- Needed: 2 a year, for the front and rear of the frame under a lander's instrument bay.
- Heights are from the ground, widths from the craft's centre plane.
- Above: an aluminium deck 5 mm thick, with its underside at 1,555 mm.
- At both sides: upright plates whose inner faces are at 445 mm.
- Below: two bolted feet, tops of the load path to the tanks, with undersides at 1,278 mm. Each is 15 mm thick, reaches from 377 to 445 mm and butts against the inner face of this part, which comes down beside it to the same level. The foot's bolt is 30 mm in from that face.
- Between them, in the same upright plane, stands a helium sphere of 400 mm diameter with its centre at 1,228 mm. It needs at least 80 mm of free space above it.
- Load: 360 kg of bay at 60 m/s² on four feet, 5.4 kN each.
- All joints are permanent.

The load has to go from a wide deck to two feet, round a sphere that fills the middle. A flat plate on edge with an arch cut out does this in one piece. It is 5 mm 5052, laser-cut and welded to deck, side plates and feet.

The arch has a radius of 407 mm and its crown is at 1,526 mm. That leaves 98 mm over the sphere, whose top is at 1,428. At the crown 29 mm of plate remain as a rib under the deck.

The legs come down 70 mm wide, about as wide as the feet. If one of them carries all of its foot's 5.4 kN, that presses it with 5,400 / (70 × 5) = 15 MPa. But the bolt is 32.5 mm from the middle of the plate, a moment of 5,400 × 32.5 = 176,000 N mm. A leg alone would be bent by it at 176,000 / (70 × 5² / 6) = 600 MPa, three times its yield strength, so it can't do without the side plate. That is welded to leg and foot, stands square to the leg and is about 90 mm wide there, and takes the moment on edge at 176,000 / (5 × 90² / 6) = 26 MPa. There are no bends and no holes: whatever has to line up is drilled in the feet after welding.

The model, in build123d:

```python
"""Frame arch, drawn lying flat: x is the width from the craft's centre plane, y the height from the ground, z the plate's thickness."""

import math
from build123d import *

POST_Z = 1270
BAY_X = 450
DECK_Z = 1560
BAY_T = 5
DECK_T = 5
INSULATOR_T = 6
FOOT_SHIM = 2
FRAME_Z = POST_Z + FOOT_SHIM + INSULATOR_T
ARCH_R, ARCH_Z = 407, 1119


def tan(degrees):
    return math.tan(math.radians(degrees))


def arc(x, y, r):
    """A corner that is reached on an arc: anticlockwise for a positive radius."""
    return x, y, "arc", r


def outline(points, plane=Plane.XY):
    """A face through corners (x, y), rounded corners (x, y, radius) and arc() points."""
    path = []
    for before, p, after in zip(points[-1:] + points[:-1], points, points[1:] + points[:1]):
        if len(p) != 3:
            path.append(p)
            continue
        here = Vector(p[:2])
        a, b = (Vector(before[:2]) - here).normalized(), (Vector(after[:2]) - here).normalized()
        back = p[2] / tan(a.get_angle(b) / 2)
        path += [tuple(here + a * back)[:2], arc(*tuple(here + b * back)[:2], math.copysign(p[2], b.cross(a).Z))]
    edges = []
    for p, q in zip(path, path[1:] + path[:1]):
        a, b = Vector(p[:2]), Vector(q[:2])
        if len(q) == 4:
            rise = abs(q[3]) - math.sqrt(max(q[3] ** 2 - (b - a).length ** 2 / 4, 0))
            edges.append(Edge.make_three_point_arc(a, (a + b) / 2 + (b - a).normalized().cross(Vector(0, 0, 1)) * math.copysign(rise, q[3]), b))
        elif (b - a).length > 1e-6:
            edges.append(Edge.make_line(a, b))
    face = Face(Wire(edges))
    return plane * (face if face.normal_at().Z > 0 else -face)


def bore(d, places):
    """Cuts holes right through the piece that is being built."""
    with Locations(*places):
        Cylinder(d / 2, 4000, mode=Mode.SUBTRACT)


def plate(points, t, holes=()):
    """A flat plate; holes: (diameter, places)."""
    with BuildPart() as piece:
        extrude(outline(points), t)
        for d, places in holes:
            bore(d, places)
    return piece.part


DECK_X = BAY_X - BAY_T

foot = math.sqrt(ARCH_R**2 - (FRAME_Z - ARCH_Z) ** 2)

result = plate([(-DECK_X, FRAME_Z), (-foot, FRAME_Z), arc(foot, FRAME_Z, -ARCH_R), (DECK_X, FRAME_Z), (DECK_X, DECK_Z - DECK_T), (-DECK_X, DECK_Z - DECK_T)], BAY_T)
```
